A crawler's drive chain is tightened by an acetal shoe that is pushed down onto it from the roof of the chain room. Your part sets that shoe from outside, through the roof, over 6 mm.

Heights are from the roof, with the shoe fully up against it. The body has an M6×1 thread from 0 to 4.5, then a smooth 8 mm bore to 13.5. The lid above has an 8.5 mm pocket up to 16.6 and a 6 mm hole for the driver. The shoe has a socket 4.6 mm wide and 3.2 deep. A 1.5 mm pin crosses it 2.4 mm off the axis and 1.6 mm down, and must keep the shoe hanging on your part while letting it turn.

Worst push is 700 N. The chain room holds 0.8 bar of air, with sewage above the lid. 300 a year.

One turned piece does three jobs: pilot, thread and sealed head. I make it in stainless 303 from bar, then mill a 1.6 mm slot, which a driver reaches through the lid.

The 4.5 mm pilot turns in the shoe. Its neck is 3 mm thick and 1.8 long, so the cross pin lies beside it with 0.15 mm to spare and catches the pilot's end if the chain goes slack. The push goes through that end: 700 / 7.1 = 99 N/mm² in the neck. The end presses the acetal with about 59 N/mm², which is acceptable only as a short peak.

The head is 7.94 mm wide with a groove for a 6.5×1 O-ring. At the top of travel the groove lies at 11.2 to 12.8, still inside the bore, and the head ends 0.1 mm under the lid, so it cannot be screwed out. At full travel 3 mm of thread remain engaged.

CAD program (build123d, mm):

```python
"""Tension screw."""

from build123d import *

CUT = Mode.SUBTRACT
SHOE_PILOT = (4.6, 3.2)
SHOE_PIN_AT = (2.4, -1.6)
PILOT_NECK = (3, 1.8)
SHOE_TRAVEL = 6
SHOE_THREAD = 4.5
TENSION_HEAD_L = 6


def outline(*points):
    """A flat face through the points; a third figure rounds that corner, or chamfers it if negative."""
    face = Face(Wire.make_polygon([p[:2] for p in points]))
    for a, b, *size in points:
        if size:
            corner = [face.vertices().sort_by_distance((a, b, 0))[0]]
            face = face.fillet_2d(size[0], corner) if size[0] > 0 else face.chamfer_2d(-size[0], -size[0], corner)
    return face if face.normal_at().Z > 0 else -face


def box_outline(a0, a1, b0, b1, r=0):
    return outline(*[(a, b, r) if r else (a, b) for a, b in ((a0, b0), (a1, b0), (a1, b1), (a0, b1))])


def prism(face, plane, start, end, mode=Mode.ADD):
    """Extrudes a sketch that lies in the plane from one offset to another."""
    extrude(plane.offset(start) * face, amount=end - start, dir=plane.z_dir, mode=mode)


def turned(*points, mode=Mode.ADD):
    """Revolves a half section (radius, height) about z."""
    revolve(Plane.XZ * outline(*points), Axis.Z, mode=mode)


TENSION_HEAD = SHOE_THREAD + SHOE_TRAVEL  # above the shoe
TENSION_TOP = TENSION_HEAD + TENSION_HEAD_L


def tension_screw_blank():
    head, pilot, tip = TENSION_HEAD, SHOE_PILOT[0] / 2 - 0.05, -SHOE_PILOT[1]
    neck, low, high = PILOT_NECK[0] / 2, SHOE_PIN_AT[1] - PILOT_NECK[1] / 2, SHOE_PIN_AT[1] + PILOT_NECK[1] / 2
    with BuildPart() as blank:
        turned((0, tip), (pilot, tip, -0.3), (pilot, low), (neck, low), (neck, high), (pilot, high),
               (pilot, 0.2), (3, 0.2, -0.5), (3, head - 1.5), (2.3, head - 1.5), (2.3, head), (3.97, head, -0.3), (3.97, head + 0.7), (3.25, head + 0.7),
               (3.25, head + 2.3), (3.97, head + 2.3), (3.97, TENSION_TOP, -0.4), (0, TENSION_TOP))  # M6
    return blank.part


with BuildPart() as tensioner:
    add(tension_screw_blank())
    prism(box_outline(-5, 5, -0.8, 0.8), Plane.XY, TENSION_TOP - 1.8, TENSION_TOP, CUT)

result = tensioner.part
```
